Each wheel axle of a tracked mover is held at its outer end by a bar that lies flat on the side of a hollow frame and slides to tension the track. Take the axle as datum. The axle end is 20 mm across. The frame's end is 57.5 mm behind it, and from there back two ribs, 43.4 mm apart and 3 mm high, guide the bar. At 74 mm behind the axle, on the same line, a 12.8 mm round neck turns in the bar and pushes it 5 mm either way; an M8 bolt through the neck clamps the bar to the frame. The frame's middle is 133 mm behind the axle, and an identical bar slides up to it from the other end. The axle puts up to 940 N vertically on the bar. Mud and water reach it. 6,000 a year.

The bar is a cantilever, 62.5 mm long when slid right out, loaded edgewise, so height matters more than thickness. At 43 mm it fills the guide with 0.2 mm a side, and the ribs take the tilting moment. With 5 mm of thickness the stress at the frame's end is 940 × 62.5 / 1,541 = 38 MPa, low for S355.

The tail ends 127 mm behind the axle, which makes the bar 159 mm overall. Slid 5 mm inward it stops 1 mm short of the frame's middle. The other bar may stand as close on its side, so 2 mm is left between the two. With a tail of 128 mm they would meet with no gap, which leaves nothing for tolerances.

The holes are 20.3 mm for the axle and 13 mm for the neck. At 6,000 a year a flat outline with two holes suits stamping; it is then tumbled and zinc-plated against the wet. The nose has 11 mm chamfers.

The model, in build123d:

```python
"""Axle bar. The outer bar; the neck of the eccentric turns in it."""

from build123d import *

RIB_PITCH = 13.3
SPAN_RIBS = 20
AXLE_X = SPAN_RIBS * RIB_PITCH / 2
BEARING_BORE = 20
BAR_L, BAR_H, BAR_T, BAR_NOSE, BAR_CORNER = 159, 43, 5, 32, 11  # slid inward, the tail stops 1 short of the frame's middle
CLAMP_X = 59
CAM_NECK_D = 13
CLAMP_AT = (CLAMP_X - AXLE_X, 0)


def bar_outline():
    """The origin is the axle."""
    with BuildSketch() as outline:
        with Locations((BAR_NOSE - BAR_L / 2, 0)):
            Rectangle(BAR_L, BAR_H)
        chamfer(outline.vertices().group_by(Axis.X)[-1], BAR_CORNER)
        fillet(outline.vertices(), 2.5)
        Circle(BEARING_BORE / 2 + 0.15, mode=Mode.SUBTRACT)
    return outline.sketch


outline = bar_outline()
with BuildPart() as bar:
    with BuildSketch():
        add(outline)
        with Locations(CLAMP_AT):
            Circle(CAM_NECK_D / 2, mode=Mode.SUBTRACT)
    extrude(amount=BAR_T)

result = bar.part
```
